A bought plastic saddle guides a 130 mm vacuum hose over a robot's elbow. It needs a stand.

Measure from the rim of the aluminium elbow hub, outward. The rim is round, 514 mm across, and left as cast: it is highest in line with the thread and falls away by 1.4 degrees to both sides. The hub has an M12 thread there, 23 mm deep. The forearm's shell covers the hub and has a round window of 32 mm over the thread; nothing may rub on its edge. The hose's centre must lie 175 mm above the rim. The saddle holds it 90 mm above its own foot, which is 40 mm across and has an M12 thread 18 mm deep.

Expect the hose to pull with 150 N in any direction. 300 a year, for a dusty hall.

The hose's height less the saddle's leaves 175 − 90 = 85 mm above the rim. The foot stands on a flat 1 mm below the rim, so the length is 86 mm. Both neighbours have M12 threads in line, and one stud can run right through. The stand is then only a spacer that the stud clamps, with no thread of its own.

It is sawn from round 6061-T6 tube, 30 mm outside and 14 mm inside, and painted. The outside clears the shell's window by 1 mm all round, and the bore clears the stud by 1 mm. A 120 mm stud reaches 19 mm into the hub, from the flat, and 15 mm into the saddle.

The hose bends the foot with 150 × 0.176 = 26 Nm. On a flat seat the joint stays closed under that if the stud pulls with 5.8 kN, which presses the tube with only 10 MPa. The bare rim is no such seat: a square end touches it only at the bore's edge and gapes by up to 0.4 mm at the outside, so the stand would rock and work loose. The hub's designer is therefore asked for a flat round the thread, 32 mm across and 1 mm deep, measured from the rim at the thread and milled before the shell goes on. Within those 32 mm the rim falls by up to 0.6 mm; the rest is for the roughness of the casting. Whether the saddle's plastic thread keeps that pull should be tested.

The model, in CadQuery:

```python
"""Saddle stalk."""

import cadquery as cq

STALK_D, STALK_WALL = 30, 8
SEAT_DEEP = 1  # the flat round the hub's thread, below the rim
STALK_L = 85 + SEAT_DEEP

# z = 0 is the hub's rim
result = (
    cq.Workplane("XY", origin=(0, 0, -SEAT_DEEP))
    .circle(STALK_D / 2)
    .circle(STALK_D / 2 - STALK_WALL)
    .extrude(STALK_L)
)
```
